- Moving rod of a nitrogen spring: gas pushes it out, a press pushes it in by 38 mm.
- Heights are from the spring's base, with the rod out. Tip at 106 mm, inner end no lower than 48 mm.
- Runs in two bushes of 11.04 mm bore, at 52.2 to 55.2 and 61 to 64 mm, with a polyurethane seal between them and a wiper lip at 66 mm. The lip must stay on the full diameter.
- Outward stop: a cone in the cylinder at 30° to the axis, narrowing from 16 mm to 13 mm at 50.3 mm. Gas must still reach the seal.
- Enters through a 14.4 mm bore.
- Pressed in, it passes over a fixed 7.6 mm boss that starts at 9 mm and carries a valve up to 23.7 mm.
- It must add at least 2.5 cm³ of gas room.
- Peaks: 600 bar, 5.7 kN on the tip; a 130 J blow on the stop if released suddenly.
- Dusty, oily, up to 70 °C; 20,000 a year, 1 million strokes each.

Gas room and the fixed boss both call for a hollow rod. An 8.2 mm hole, 53 mm deep, holds 2.8 cm³ and clears the boss by 0.3 mm all round. The 1.4 mm wall sees a hoop stress of 60 x (5.5² + 4.1²)/(5.5² - 4.1²) = 210 MPa at 600 bar.

The head is 14.3 mm across, just under the entry bore. Its back is a 30° cone that matches the stop, with a 1 mm radius at the root. Two notches in the rim let gas past to the seal.

The rod is turned from 41CrAlMo7, then nitrided, ground and polished, because the seal and wiper need a hard, smooth surface. The head and root are kept out of the nitriding so that they stay tough under the blow. The tip's taper is only 1 mm long, so at full stroke the wiper still has 1 mm of full diameter above it.

CAD program (CadQuery, mm):

```python
"""Rod. Its z runs from its inner end, 48 mm over the spring's base with the rod out, toward the tip."""

from math import radians, tan
import cadquery as cq

STROKE = 38
EDGE = 0.2  # broken edges
DRILL_ANGLE = 140  # ends of blind holes
LEAD = tan(radians(30))  # slope of the lead-ins that seals pass
BODY_L = 67
ROD_D, TIP_LEAD, TIP_R = 11, 1, 1
PROUD = 1  # of the body at full stroke: the reserve
ROD_Z = 48  # of its inner end over the base
HEAD_D, RIM_L, ROOT_R = 14.3, 1.2, 1  # the head's back is a cone, which stops on the body's
STOP_ANGLE = 30  # to the axis: under a blow the head is drawn down, not torn off
NOTCH_D, NOTCH_ROOT_D = 3, 12.6  # two notches in the rim lead gas past the stop to the seal
HOLLOW_D, HOLLOW_L, HOLLOW_EDGE = 8.2, 53, 0.4  # gas room
CENTRE_D = 2  # 60 degree centre in the tip
STOP_SLOPE = tan(radians(STOP_ANGLE))
HEAD_L = RIM_L + (HEAD_D - ROD_D) / 2 / STOP_SLOPE
OVERALL_L = BODY_L + STROKE + PROUD
ROD_L = OVERALL_L - ROD_Z


def turned(*corners):
    """A solid of revolution from its (diameter, height) corners."""
    return cq.Workplane("XZ").polyline([(d / 2, z) for d, z in corners]).close().revolve()


def point_length(d):
    return d / 2 / tan(radians(DRILL_ANGLE / 2))


def drilled(d, depth):
    return turned((0, 0), (d, 0), (d, depth), (0, depth + point_length(d)))


tip_d = ROD_D - 2 * TIP_LEAD * LEAD
notches = (
    cq.Workplane("XY")
    .polarArray((NOTCH_ROOT_D + NOTCH_D) / 2, 0, 360, 2)
    .circle(NOTCH_D / 2)
    .extrude(HEAD_L)
)
rod = (
    turned((0, 0), (HEAD_D, 0), (HEAD_D, RIM_L), (ROD_D, HEAD_L), (ROD_D, ROD_L - TIP_LEAD), (tip_d, ROD_L),
           (CENTRE_D, ROD_L), (0, ROD_L - CENTRE_D / 2 / LEAD))
    .edges(cq.selectors.NearestToPointSelector((0, 0, HEAD_L))).fillet(ROOT_R)
    .faces(">Z").edges(cq.selectors.RadiusNthSelector(-1)).fillet(TIP_R)
    .faces("<Z").edges().chamfer(EDGE)
    .cut(drilled(HOLLOW_D, HOLLOW_L))
    .faces("<Z").edges(cq.selectors.RadiusNthSelector(0)).chamfer(HOLLOW_EDGE)
    .cut(notches)
)

result = rod
```
